The lid of our benchtop PCR instrument is a steel frame that slides 214 mm back into the rear shell. It needs an outer cover, 1,500 a year. Heights are from the bench, x and y from the middle of the sample block, y to the rear.

The frame spans x ±115 and y -91 to 130, with its top at 290 mm. It offers M4 threads in a tab at its rear, at x ±70, height 318, and on side standoffs ending at x ±145, y 115, height 215. A motor's slotted shaft ends at height 331 over the block's centre. After a power cut a screwdriver must reach it from above, through a hole closed by a 6 mm plug with a head 8.5 x 1.5 mm.

The shell's barrel-shaped opening is 306 mm wide and 349 mm high; the deck lies at 175 mm, and two metal sockets in the path of the lid's front stand up to 177 mm. The front below leans back 9 degrees. Motors and a circuit board inside need air. The closing lid can press an obstacle with 52 N. Users wipe it with 70% ethanol.

A curved hood with many air slots would take much hand work in sheet metal. At 1,500 a year I mould it instead, and flame-retardant PC-ABS suits a cover over electronics.

The walls are 3 mm. The cover is about 299 mm wide and its top lies at 345.5 mm, so it enters the shell with 3.5 mm to spare. Its lower edge runs 3 mm above the deck and 1 mm above the sockets, and its front continues the 9 degree lean.

The side louvres are curved slots 4.6 mm wide. They need slides in the mould, and the same slides form the two side screw holes.

At the rear, two ribs lie against the frame. Their screw slots, 4.8 mm wide at the mouth and 4.5 mm at the top, are open at the bottom, so the core forms them without another slide. The ribs' roots are rounded 1.5 mm. The four screws don't share the 52 N evenly. The side screws sit 103 mm below the ribs' screws, and the lower edge 140 mm below them, so an obstacle there puts 52 x 140 / 103 = 71 N on the side screws, near a corner almost all on one. On 4 mm of screw and 3 mm of wall that is 6 MPa, which PC-ABS bears easily. Level with the ribs' screws, the two ribs carry it all: 26 N each, 22 mm below the roof, bends their 34 x 3 mm roots with about 11 MPa, which is also little for PC-ABS.

Over the motor's shaft is a 6.1 mm hole in a recess 1.5 mm deep, so the plug lies flush.

The model, in FreeCAD:

```python
"""Lid cover."""

import math
import FreeCAD as App
import Part
from FreeCAD import Vector

WALL = 3
INSIDE_R = WALL / 2
WAIST = 160  # height of the widest line
FRONT = 150.5, (139, 337), 346.5, 28, (135, 29), 18, 27
LEAN, FACE_R = 9, 1500
FACE = App.Placement(Vector(0, -124, WAIST), App.Rotation(Vector(1, 0, 0), -LEAN))
NOSE_ROUND, NOSE_CREASE, CREASE_LEAN = 20, 3, 0.5
LID_INSET, LID_SETBACK, LID_Z, LID_END = 1, 5, 178, 140
LOUVRE_W = 4.6
LID_LOUVRES = [(318, 130, 9.5), (250, 103, 10.2), (184, 56, 11.6)]  # height, first slot, pitch
LID_FIELD = [(134, 318), (-57, 318), (-86, 184), (64, 184), (112, 250)]
FRAME_HALF = 115
FRAME_TOP = 290
LID_BACK = 130
SIDE_SCREW = (115, 215)
COVER_SCREWS = [(-70, 318), (70, 318)]
COVER_PAD, COVER_SEAT, COVER_RIB = FRAME_HALF + 30, 148.1, 2.72
PLUG_AT = FRONT[2] - LID_INSET - 1.5
PLUG_HEAD = (8.5, 1.5)


def polygon(points):
    """A flat face from its corners."""
    return Part.Face(Part.makePolygon(points + points[:1]))


def on_circle(centre, radius, towards):
    return centre + (towards - centre).normalize() * radius


def section(sizes, inset, y):
    """Barrel sides, crowned top and round corners, seen from the front."""
    half, shoulder, crown, shoulder_r, hip, keel, hip_r = sizes
    waist = Vector(half - inset, y, WAIST)
    edges = []
    for (x, z), apex, r, up in ((shoulder, crown, shoulder_r, 1), (hip, keel, hip_r, -1)):
        # circles of the side and of the top or bottom
        side_r = ((half - x) ** 2 + (z - WAIST) ** 2) / (2 * (half - x))
        side = Vector(half - side_r, y, WAIST)
        rise = abs(apex - z)
        end_r = (x**2 + rise**2) / (2 * rise)
        end = Vector(0, y, apex - up * end_r)
        # centre of the round corner, which touches both
        across = end - side
        a = (across.Length**2 + (side_r - r) ** 2 - (end_r - r) ** 2) / (2 * across.Length**2)
        h = math.sqrt(((side_r - r) / across.Length) ** 2 - a**2)
        corner = side + across * a + Vector(-across.z, 0, across.x) * (up * h)
        # concentric arcs, from waist to waist
        p = on_circle(side, side_r - inset, corner)
        q = on_circle(end, end_r - inset, corner)
        side_mid = on_circle(side, side_r - inset, (waist + p) * 0.5)
        corner_mid = on_circle(corner, r - inset, (p + q) * 0.5)
        points = [waist, side_mid, p, corner_mid, q]
        path = [Vector(up * v.x, y, v.z) for v in points]
        path.append(Vector(0, y, apex - up * inset))
        path += [Vector(-up * v.x, y, v.z) for v in reversed(points)]
        edges += [Part.Arc(*path[i:i + 3]).toShape() for i in range(0, 10, 2)]
    return Part.Face(Part.Wire(edges))


def tunnel(sizes, inset, start, end):
    return section(sizes, inset, start).extrude(Vector(0, end - start, 0))


def behind_face(setback):
    """All that lies behind the leaning, slightly bowed front."""
    edge = setback + FACE_R - math.sqrt(FACE_R**2 - 200**2)
    left, right = Vector(-200, edge, -220), Vector(200, edge, -220)
    bow = Part.Arc(left, Vector(0, setback, -220), right).toShape()
    rest = Part.makePolygon([right, Vector(200, 360, -220), Vector(-200, 360, -220), left])
    body = Part.Face(Part.Wire([bow] + rest.Edges)).extrude(Vector(0, 0, 500))
    body.Placement = FACE
    return body


def nose(inset, setback, wall=0):
    """The form of the cover: the sides round in and meet the front at a crease."""
    body = tunnel(FRONT, inset + wall, -170, 190)
    body = body.common(behind_face(setback + wall - NOSE_CREASE).rotated(FACE.Base, Vector(-1, 0, 0), CREASE_LEAN))
    front = min(body.Faces, key=lambda f: f.CenterOfMass.y)
    body = body.makeFillet(NOSE_ROUND - wall, front.Edges)
    return body.common(behind_face(setback + wall))


def louvres(rows, field, count):
    """Curved slots in one side, cut off at the edge of their field."""
    area = polygon([Vector(132, y, z) for y, z in field])
    slots = []
    for k in range(count):
        arc = Part.Arc(*[Vector(132, y - k * pitch, z) for z, y, pitch in rows]).toShape()
        circle = arc.Curve
        first, last = arc.ParameterRange
        longer = [circle.value(first + t * (last - first)) for t in (-0.1, 0.5, 1.1)]
        inner = [on_circle(circle.Center, circle.Radius - LOUVRE_W / 2, p) for p in longer]
        outer = [on_circle(circle.Center, circle.Radius + LOUVRE_W / 2, p) for p in longer]
        slot = Part.Face(Part.Wire([
            Part.Arc(*inner).toShape(),
            Part.makeLine(inner[2], outer[2]),
            Part.Arc(*reversed(outer)).toShape(),
            Part.makeLine(outer[0], inner[0]),
        ]))
        slots += [f.extrude(Vector(25, 0, 0)) for f in area.common(slot).Faces if f.Area >= 40]
    return Part.makeCompound(slots)


def lid_louvres():
    return louvres(LID_LOUVRES, LID_FIELD, 20)


def cover_holes():
    """For the screw in each side of the lid, which stays under the shell."""
    hole = Part.makeCone(2.5, 2.55, 4, Vector(COVER_PAD, *SIDE_SCREW), Vector(1, 0, 0))
    seat = Part.makeCone(4.5, 4.6, 4, Vector(COVER_SEAT, *SIDE_SCREW), Vector(1, 0, 0))
    return hole.fuse(seat)


def plug_seat():
    """The plug lies flush, over the lift motor's slotted shaft."""
    seat = turned((0, -3), (6.1, -3), (6.15, 0), (PLUG_HEAD[0] + 0.2, 0), (PLUG_HEAD[0] + 0.3, 3), (0, 3))
    return seat.translated(Vector(0, 0, PLUG_AT))


def tapered_rib(x, y, z, width, depth, height, taper):
    """An upright rib, centred on x and y, that widens towards its top."""
    w, d = width / 2, depth / 2
    grow = height * math.tan(math.radians(taper))
    rib = Part.makeWedge(-w, 0, -d, -d - grow, -w - grow, w, height, d, d + grow, w + grow)
    rib.Placement = App.Placement(Vector(x, y, z), App.Rotation(Vector(1, 0, 0), 90))
    return rib


def make_lid_cover():
    ribs = []
    for x, z in COVER_SCREWS:
        rib = tapered_rib(x + math.copysign(8, x), LID_BACK + 1.39, z - 8, 34, 2.5, 40, 0.5)
        top = 2.5 - 15 / math.tan(math.radians(89))
        slot = polygon([
            Vector(x - 2.5, LID_BACK - 5, z - 12.5),
            Vector(x + 2.5, LID_BACK - 5, z - 12.5),
            Vector(x + top, LID_BACK - 5, z + 2.5),
            Vector(x - top, LID_BACK - 5, z + 2.5),
        ]).extrude(Vector(0, 10, 0))
        ribs.append(rib.cut(slot))
    for s in (-1, 1):
        ribs.append(tapered_rib(s * 90, -85, FRAME_TOP, 1.4, 30, 62, 0.5))
        ribs.append(tapered_rib(s * (COVER_PAD + 1.1), SIDE_SCREW[0], SIDE_SCREW[1] - 7, 2, 12, 20, 0.55))
    within = nose(LID_INSET, LID_SETBACK, 1.5)
    ribs = [rib.common(within) for rib in ribs]

    room = nose(LID_INSET, LID_SETBACK, WALL)
    front = min([f for f in room.Faces if isinstance(f.Surface, Part.Cylinder)], key=lambda f: f.CenterOfMass.y)
    room = room.makeFillet(WALL, front.Edges)  # behind the crease

    cover = nose(LID_INSET, LID_SETBACK).cut(room)
    extent = [(-150, LID_Z), (LID_END - 2, LID_Z), (LID_END, 360), (-150, 360)]
    cover = cover.common(polygon([Vector(-160, y, z) for y, z in extent]).extrude(Vector(320, 0, 0)))
    cover = cover.fuse(ribs).removeSplitter()
    roots = []
    for x, _ in COVER_SCREWS:
        for y in (LID_BACK, LID_BACK + COVER_RIB):
            point = Part.Vertex(x, y, FRONT[2] - 2 * WALL)
            roots.append(min(cover.Edges, key=lambda e: e.distToShape(point)[0]))
    cover = cover.makeFillet(INSIDE_R, roots)  # roots of the screwed ribs
    cover = cover.cut(plug_seat())
    for cut in (lid_louvres(), cover_holes()):
        cover = cover.cut([cut, cut.mirror(Vector(0, 0, 0), Vector(1, 0, 0))])
    return cover


def turned(*outline):
    """A body of revolution about z from its (diameter, z) corners."""
    profile = polygon([Vector(d / 2, 0, z) for d, z in outline])
    return profile.revolve(Vector(0, 0, 0), Vector(0, 0, 1), 360)


result = make_lid_cover()
Part.show(result)
```
